Owners of a jet-driven pool robot adjust its route by turning a set of fins in the jet. The fins stand on a pedestal at the tail and must stay where they are set.

Datum: the pedestal's axis and top face.

- Pedestal: 40 mm across, top wall 2.5 mm thick, with an 8.3 mm central hole. A curved slot, 3.7 mm wide at 12.5 mm radius on the tail side, is cut to let a 3.5 mm pin turn 15 degrees each way.
- A wave washer, 8 x 14 mm and 25 N, works under the top wall, kept by a 16 mm washer and a 3.5 mm screw from below.
- Jet: up to 2 N, 28 mm wide, 18 to 41 mm above the datum. Its middle starts 66 mm ahead of the axis and 7 mm to the right, aimed 11 degrees to the left.
- From 21 mm above the datum, the turning head sweeps a circle of 129 mm radius, centred 160 mm ahead. From 50 mm up, this widens at about 45 degrees.
- Deck under the tray: 9 mm below the datum at the axis. It rises toward the nose, to 2.6 mm above the datum 37 mm ahead.
- Sun, chlorinated water, wet fingers.

Everything the user turns is one ASA moulding: a sloping floor, three fins and the pivot beneath.

The floor is 91 x 82 mm and 2.8 mm thick, and rises toward the tail at 10.7 degrees. The fins are 3.6 mm thick at the root and stand higher than the jet, so little of it passes over them; their upper edges are rounded for fingers. A hollow ledge, 7 mm high, runs along one side.

Below, a 40 mm ring rests on the pedestal. A central pin of about 8 mm passes through the hole and takes the screw, and a smaller pin runs in the curved slot as the stop.

Bearing on the wide ring makes the friction count: 25 N × 0.2 × 19 mm = 95 N·mm. A jet turned 11 + 15 degrees pushes sideways with 2 × sin 26° = 0.9 N. Even at the tray's far end, 63 mm out, that is about 55 N·mm, so the setting holds.

The stop pin alone would be too weak for a hand that pushes on at the end of the travel. It hangs free for 12 mm between floor and slot and is 3.8 mm thick at its root, so at 45 MPa it would yield under 20 N. With the friction that is 20 × 12.5 + 95 = 345 N·mm, or only 5.5 N at the tray's far end. So a rib runs through the pin, 14 mm wide in the direction of travel, from the floor down to 0.5 mm above the pedestal. It is only 1.7 mm thick at its root, so that it leaves little sink in the 2.8 mm floor. A push of 20 N at the far end puts (20 × 63 − 95) / 12.5 = 93 N on the pin. If the slot bears on the pin halfway down, that makes 93 × 13 / 55 = 22 MPa at the rib's root, and 93 × 1.6 / 4.4 = 34 MPa in the pin just under the rib. Both stay below 45 MPa.

The part in build123d (millimetres):

```python
"""Fin tray. Set by hand to turn the jet aside; a wave washer keeps it there.
The origin is the robot's: x runs from tail to nose, y to the left, z up. The pedestal's axis is at x = -160, y = 0, and its top face at z = 141."""

import math
from build123d import *

DRAFT = 1
RIB_DRAFT = 0.6
WALL = 2.8
THIN = 2.2
COVE = WALL / 2
THIN_COVE = THIN / 2
BOSS_D = 6.6
LUG = 2.5
STOUT_PILOT_D = 2.8
FIN_T = 3.6
FIN_EDGE = 0.8
TRAY_X = -160
TRAY_Z = 150.5
TRAY_TILT = 10.7
TRAY_ENDS = (-223, -132)
TRAY_Y = 41
TRAY_FIN = [(-222.5, 163.4, 0), (-132.4, 146.4, 0), (-142, 196, 5), (-191, 205, 32)]
TRAY_FINS_Y, TRAY_LEDGE = (38.8, -3, -31), 7
PEDESTAL_R, PEDESTAL_Z, TRAY_PIN_D, TRAY_STOP, WAVE_GAP = 20, 141, 8, (12.5, 3.5), 0.6
TRAY_PIN_Z = PEDESTAL_Z - LUG - WAVE_GAP


def tan(angle):
    return math.tan(math.radians(angle))


def outline(points, inset=0.0, radius=0.0):
    """A closed outline through corners (x, y) or (x, y, radius), listed anticlockwise and moved inward by inset."""
    bends = []
    for before, here, after in zip(points[-1:] + points[:-1], points, points[1:] + points[:1]):
        at = Vector(*here[:2])
        come, go = (at - Vector(*before[:2])).normalized(), (Vector(*after[:2]) - at).normalized()
        turn = math.atan2(come.cross(go).Z, come.dot(go))
        left = Vector(-come.Y - go.Y, come.X + go.X).normalized()
        at += left * (inset / math.cos(turn / 2))
        r = here[2] if len(here) > 2 else radius
        r = r and max(r - math.copysign(1, turn) * inset, 0.3)
        reach, rise = r * abs(math.tan(turn / 2)), math.copysign(r / math.cos(turn / 2) - r, turn)
        bends.append((at - come * reach, at + left * rise, at + go * reach, r))
    edges = []
    for (start, middle, end, r), following in zip(bends, bends[1:] + bends[:1]):
        if r:
            edges.append(Edge.make_three_point_arc(start, middle, end))
        edges.append(Edge.make_line(end, following[0]))
    return Wire(edges)


def oblong(length, width, x=0.0, y=0.0):
    return [(x + i * length / 2, y + j * width / 2) for i, j in ((-1, -1), (1, -1), (1, 1), (-1, 1))]


def block(points, z0, z1, draft=DRAFT, inset=0.0, radius=0.0, plane=Plane.XY):
    """The outline at z0, drawn up or down to z1; it narrows on the way by the draft."""
    ends = ((z0, inset), (z1, inset + abs(z1 - z0) * tan(draft)))
    return Solid.make_loft([plane.offset(z) * outline(points, k, radius) for z, k in ends], ruled=True)


def across(points, y0, y1, draft=0, inset=0.0, radius=0.0):
    """An outline in x and z, drawn from y0 to y1."""
    return block(points, -y0, -y1, draft, inset, radius, Plane.XZ)


def brick(x0, x1, y0, y1, z0, z1):
    return Solid.make_box(abs(x1 - x0), abs(y1 - y0), abs(z1 - z0), Plane((min(x0, x1), min(y0, y1), min(z0, z1))))


def rod(start, end, d, draft=0.0):
    """A cylinder, or a cone that has the diameter d at its start and narrows by the draft."""
    way = Vector(end) - Vector(start)
    foot = Plane(start, z_dir=way)
    return Solid.make_cone(d / 2, d / 2 - way.length * tan(draft), way.length, foot) if draft else Solid.make_cylinder(d / 2, way.length, foot)


def peg(x, y, z0, z1, d, draft=RIB_DRAFT):
    return rod((x, y, z0), (x, y, z1), d, draft)


def boss(x, y, end, root, d=BOSS_D):
    """A boss of the diameter d at its free end."""
    return peg(x, y, end, root, d, -RIB_DRAFT)


def under(plane, by=0.0):
    """All that lies more than a distance under a plane."""
    return plane.offset(-by) * brick(-400, 400, -400, 400, -400, 0)


def sloping(x, z, angle):
    """A plane through (x, 0, z) that falls toward +x."""
    return Plane((x, 0, z), x_dir=(1, 0, -tan(angle)), z_dir=(tan(angle), 0, 1))


def folds(part):
    """Each edge between two faces, with its middle, their normals (the one that looks lower first) and the angle between these, which is negative in an inside corner."""
    faces = {}
    for face in part.faces():
        for edge in face.edges():
            faces.setdefault(edge, []).append(face)
    for edge, pair in faces.items():
        if len(pair) == 2:
            first, second = normals = [face.normal_at(edge @ 0.5) for face in pair]
            yield edge, edge @ 0.5, sorted(normals, key=lambda normal: normal.Z), math.copysign(first.get_angle(second), first.cross(second).dot(edge % 0.5))


def creases(part, test):
    """The sharp edges of a part that pass a test of their middle and their two faces' normals."""
    return ShapeList(edge for edge, middle, normals, angle in folds(part) if abs(angle) > 3 and test(middle, *normals))


def nooks(part, test=lambda at, low, high: True, room=False):
    """The inside corners of a part that pass such a test; of a room, the edges that leave inside corners where it is cut out."""
    return ShapeList(edge for edge, middle, normals, angle in folds(part) if (angle if room else -angle) > 35 and test(middle, *normals))


def coved(room, r, test=lambda at, low, high: True):
    """A room whose edges are rounded, so that it leaves round inside corners."""
    return room.fillet(r, nooks(room, test, room=True))


def ceiling(at, low, high):
    """The test for the edges round a room's top."""
    return high.Z > 0.9


def fin(profile, y, thick, edge=0.0):
    """A blade on a profile in x and z, thinner toward its top."""
    low, high = min(p[1] for p in profile), max(p[1] for p in profile)
    blade = across(profile, y - thick, y + thick) & block(oblong(600, thick, 0, y), low - 1, high + 1, RIB_DRAFT)
    return blade.fillet(edge, creases(blade, lambda at, low, high: low.Z > 0 and max(abs(low.Y), abs(high.Y)) > 0.9)) if edge else blade


TRAY_FLOOR = sloping(TRAY_X, TRAY_Z, TRAY_TILT)

(tail, nose), (stop_r, stop_d), near = TRAY_ENDS, TRAY_STOP, TRAY_FINS_Y[-1]
ledge = oblong(nose - tail - 0.2, TRAY_Y + near + 1.2, (tail + nose) / 2, (near + 1.2 - TRAY_Y) / 2 + 0.1)
with BuildPart() as tray:
    add(under(TRAY_FLOOR, -WALL))
    add([fin(TRAY_FIN, y, FIN_T, FIN_EDGE) for y in TRAY_FINS_Y])
    fillet(nooks(tray.part), COVE)
    add(block(oblong(nose - tail, 2 * TRAY_Y, (tail + nose) / 2), 144, 210, RIB_DRAFT, radius=3), mode=Mode.INTERSECT)
    kerb = block(ledge, 144, 175, radius=3) & under(TRAY_FLOOR, -TRAY_LEDGE - WALL)
    add(kerb.fillet(2.5, creases(kerb, lambda at, low, high: high.Z > 0.9)))
    add(under(TRAY_FLOOR), mode=Mode.SUBTRACT)
    add(coved(block(ledge, 144, 175, inset=THIN, radius=4) & under(TRAY_FLOOR, -TRAY_LEDGE), THIN_COVE, ceiling), mode=Mode.SUBTRACT)
    hub = boss(TRAY_X, 0, PEDESTAL_Z + 0.05, 165, 2 * PEDESTAL_R) - peg(TRAY_X, 0, PEDESTAL_Z - 1, 166, 2 * (PEDESTAL_R - 2))
    brace = fin([(tail + 9, 162), (TRAY_X - PEDESTAL_R + 1, PEDESTAL_Z + 3), (TRAY_X - PEDESTAL_R + 1, 166), (tail + 9, 166)], 0, 2)
    hanging = [hub, boss(TRAY_X, 0, TRAY_PIN_Z, 165, TRAY_PIN_D - 0.1), boss(TRAY_X - stop_r, 0, PEDESTAL_Z - LUG + 0.3, 165, stop_d)]
    add([shape & under(TRAY_FLOOR, -1) for shape in hanging])
    fillet(nooks(tray.part, lambda at, low, high: low.Z < -0.9 and abs(at.Y) < PEDESTAL_R + 1), THIN_COVE)
    add(brace & under(TRAY_FLOOR, -1))
    add(block(oblong(1.5, 14, TRAY_X - stop_r), PEDESTAL_Z + 0.5, 165, -RIB_DRAFT) & under(TRAY_FLOOR, -1))  # backs the stop pin against a hand that pushes on
    add(peg(TRAY_X, 0, TRAY_PIN_Z - 0.1, TRAY_Z - 0.5, STOUT_PILOT_D), mode=Mode.SUBTRACT)

result = tray.part
```
